Tubes, tips and reagents ride on a table that slides under a fixed pipetting row. x runs from the housing's rear, y from midway between the side carriages (left is minus), z from the bench, in mm.
- Side carriages: faces at y ±165.5, centred x 320, z 76; four M3 threads each, 25 x 25 apart; 198 travel rearward. Drive: left, x 268, z 105, two M4 threads 12 apart in z.
- Free space: x 201 to 456, above z 44, sides below z 120.
- Tip rack: 5 mm leg pins at x 365 and 421, y ±138, shoulders at z 52, rack's underside at z 123. Tip holders hang at x 391 and 408 to z 46.5.
- Cartridge rack: 2 mm end plates at x 216 and 351, on z 52, with 12 mm tabs at y -130 and 100; rear plate has ears to y ±165.5, z 76 to 108.
- Heater at 95 °C: posts at x 238, y 0 and ±138; leads leave left at x 268, z 87, from a cable tie on the deck at x 250, y -109 (M3).
- Transport knob: its 8 mm shoulder pins the deck to the base at x 430, y 92.
- Down: 140 N at x 408, 339 N on cartridges.
- Ethanol, ultraviolet light; 300 a year.

One bent sheet can be deck, both sides and front, with no joints to trap liquid. I use 2 mm stainless 304, laser-cut, deburred, brushed, bent and passivated. Hands reach past the cut edges to lift out the racks, and deburring alone would leave them sharp, so brushing breaks them all by 0.25 mm while the sheet is still flat. The program draws this break along the tops of the sides and the front.

The sides stand 67 mm high and screw to the carriages. A bent width varies, so the table is 330.5 mm wide for a 331 mm gap, and a shim of nominally 0.5 mm on one side takes up the rest.

The tip rack's legs stand only 27.5 mm inside the sides, which keeps the lever of the 140 N short. The front flange stiffens the deck's edge.

The rear tab slots are 2.3 mm wide and locate the cartridge rack. The front ones are 3 mm wide, so the two do not fight. Slots in the sides, 2.6 mm wide with V-shaped mouths, guide the ears down.

An opening of 31 x 313 mm lets the tip holders hang through the deck. A second, 80 x 299 mm, lies under the cartridges. A keyhole in the left side passes the heater's plug.

CAD program (FreeCAD, mm):

```python
"""Table. Here y runs from the housing's middle; the brief's y = 0 lies at y = 64 (MID)."""

import math

import FreeCAD as App
import Part
from FreeCAD import Vector

X, Y, Z = Vector(1, 0, 0), Vector(0, 1, 0), Vector(0, 0, 1)
CLEAR = {3: 3.4, 4: 4.5, 5: 5.5, 6: 6.6}
EDGE_BREAK = 0.25  # on all cut edges, brushed before bending
MID, CHAMBER = 64, 363
HEATER_HOLE_D = 8
PLUG_HOLE_D = 20
RAIL_H = 16
CARRIAGE_HOLES = 25
BLOCK_T = 12
TABLE_RAIL_Z, TABLE_CARRIAGE_X = 76, 320
LANE = 23
LANES = 14
LANE_Y = [(k - (LANES - 1) / 2) * LANE for k in range(LANES)]
ROWS = (430, 408, 391, 374)
RACK_Z = 123
TABLE_X, TABLE_T, DECK_Z, CHEEK_Z, TABLE_HALF = (205, 443), 2, 52, 117, CHAMBER / 2 - RAIL_H
SHIM = 0.5  # picked from 0.1 to 1 to take up the bent table's width
LEGS = [(x, MID + y) for x in (365, 421) for y in (-6 * LANE, 6 * LANE)]
COMB_X = (216, 351)
COMB_T = 2
COMB_TABS = (-130, 100)
EAR_Z = (76, 108)
KNOB_D = 8  # the transport knob's shoulder


def both(v):
    return -v, v


def side(y):
    """The placement for a side view at y; it extrudes toward -y."""
    return App.Placement(Vector(0, y, 0), App.Rotation(X, 90))


KNOB_LOCK = [(ROWS[0], MID + 4 * LANE)]
HEATER_POSTS = [(238, MID + y) for y in (-6 * LANE, 0, 6 * LANE)]
HEATER_TIE = [(250, -45)]
CARRIAGE_BOLTS = [(TABLE_CARRIAGE_X + x, TABLE_RAIL_Z + z) for x in both(CARRIAGE_HOLES / 2) for z in both(CARRIAGE_HOLES / 2)]
BLOCK_BOLTS = [(335 - 61 - BLOCK_T / 2, 105 + z) for z in both(6)]
HEATER_HOLE = (BLOCK_BOLTS[0][0], 87)


def deck_bore(places, d):
    """Holes through the deck at each (x, y)."""
    return [Part.makeCylinder(d / 2, TABLE_T, Vector(x, y, DECK_Z - TABLE_T)) for x, y in places]


def cheek_bore(places, d, y):
    """Holes through the cheek that starts at y, at each (x, z)."""
    return [Part.makeCylinder(d / 2, TABLE_T, Vector(x, y, z), Y) for x, z in places]


def deck_window(x, width, length, radius):
    """A window through the deck with rounded corners, centred on (x, MID)."""
    box = Part.makeBox(width, length, TABLE_T, Vector(x - width / 2, MID - length / 2, DECK_Z - TABLE_T))
    return box.makeFillet(radius, [e for e in box.Edges if abs(e.Length - TABLE_T) < 1e-6])


def rounded_line(corners, radii):
    """The edges of a line through the corners, with each square turn rounded."""
    edges, start = [], corners[0]
    for a, p, b, radius in zip(corners, corners[1:], corners[2:], radii):
        m, n = (p - a).normalize(), (b - p).normalize()
        first, last = p - m * radius, p + n * radius
        middle = p + (n - m) * (radius * (1 - math.sqrt(0.5)))
        edges += [Part.LineSegment(start, first).toShape(), Part.Arc(first, middle, last).toShape()]
        start = last
    return edges + [Part.LineSegment(start, corners[-1]).toShape()]


def flank(points, t):
    """The section of a bent sheet: its outer line turns left at each point (u, v, outer radius)."""
    corners, radii = [Vector(p[0], p[1], 0) for p in points], [p[2] for p in points[1:-1]]
    normals = [Z.cross(b - a).normalize() for a, b in zip(corners, corners[1:])]
    inner = [p + (m + n) * (t / (1 + m.dot(n))) for p, m, n in zip(corners, normals[:1] + normals, normals + normals[-1:])]
    edges = rounded_line(corners, radii)
    edges.append(Part.LineSegment(corners[-1], inner[-1]).toShape())
    edges += rounded_line(inner[::-1], [radius - t for radius in radii[::-1]])
    edges.append(Part.LineSegment(inner[0], corners[0]).toShape())
    return Part.Face(Part.Wire(edges))


def bent(place, points, length, t):
    section = flank(points, t)
    section.Placement = place
    return section.extrude(place.Rotation.multVec(Z) * length)


(back, front), low, r = TABLE_X, DECK_Z - TABLE_T, 2 * TABLE_T
left, right = MID - TABLE_HALF, MID + TABLE_HALF - SHIM

trough = bent(App.Placement(Vector(back, 0, 0), App.Rotation(Y, Z, X)),
              [(left, CHEEK_Z), (left, low, r), (right, low, r), (right, CHEEK_Z)], front - back - r, TABLE_T)
lip = bent(side(right - r - 2), [(front - 2 * r, low), (front, low, r), (front, RACK_Z - 1)], right - left - 2 * (r + 2), TABLE_T)
table = trough.fuse(lip).removeSplitter()

cuts = [deck_window((ROWS[1] + ROWS[2]) / 2, ROWS[1] - ROWS[2] + 14, 2 * LANE_Y[-1] + 14, 7),  # for the tip holders
        deck_window(300, 80, 2 * LANE_Y[-1], 7)]
for x, play in zip(COMB_X, (0.3, 1)):  # the rear end plate locates the cartridge rack
    for y in COMB_TABS:
        cuts.append(Part.makeBox(COMB_T + play, 12.5, TABLE_T, Vector(x - (COMB_T + play) / 2, MID + y - 12.5 / 2, low)))

# these slots take the cartridge rack's ears long before its wells reach the heater
x, half, bottom = COMB_X[0], (COMB_T + 0.6) / 2, EAR_Z[0] - 3
a, b = Vector(x - half, right, bottom + half), Vector(x + half, right, bottom + half)
slot = Part.Wire([Part.LineSegment(a, Vector(x - half, right, CHEEK_Z)).toShape(),
                  Part.LineSegment(Vector(x - half, right, CHEEK_Z), Vector(x + half, right, CHEEK_Z)).toShape(),
                  Part.LineSegment(Vector(x + half, right, CHEEK_Z), b).toShape(),
                  Part.Arc(b, Vector(x, right, bottom), a).toShape()])
mouth = Part.makePolygon([Vector(x + u, right, CHEEK_Z + v) for u, v in ((-6, 0), (0, -11), (6, 0), (-6, 0))])
cuts += [Part.Face(wire).extrude(Y * (left - right)) for wire in (slot, mouth)]

# a keyhole: the heater's plug passes the large end, its wires slip over into the split grommet
x, z = HEATER_HOLE[0] - PLUG_HOLE_D, HEATER_HOLE[1]
cuts += cheek_bore([(x, z)], PLUG_HOLE_D, left)
cuts.append(Part.makeBox(PLUG_HOLE_D, TABLE_T, 3, Vector(x, left, z - 3 / 2)))

cuts += deck_bore(KNOB_LOCK, KNOB_D + 0.5)
cuts += deck_bore(HEATER_TIE, CLEAR[3])
cuts += deck_bore(LEGS, CLEAR[5])
cuts += deck_bore(HEATER_POSTS, CLEAR[4])
for y in (left, right - TABLE_T):
    cuts += cheek_bore(CARRIAGE_BOLTS, CLEAR[3] + 0.4, y)
cuts += cheek_bore(BLOCK_BOLTS, CLEAR[4] + 0.5, left)
cuts += cheek_bore([HEATER_HOLE], HEATER_HOLE_D, left)

table = table.cut(cuts).removeSplitter()

# the edge break is drawn along the tops of the sides and the front, which hands reach past
tops = [e for e in table.Edges if e.BoundBox.ZMin > CHEEK_Z - 1 and e.Length > 2 * TABLE_T]
result = table.makeChamfer(EDGE_BREAK, tops)
Part.show(result)
```
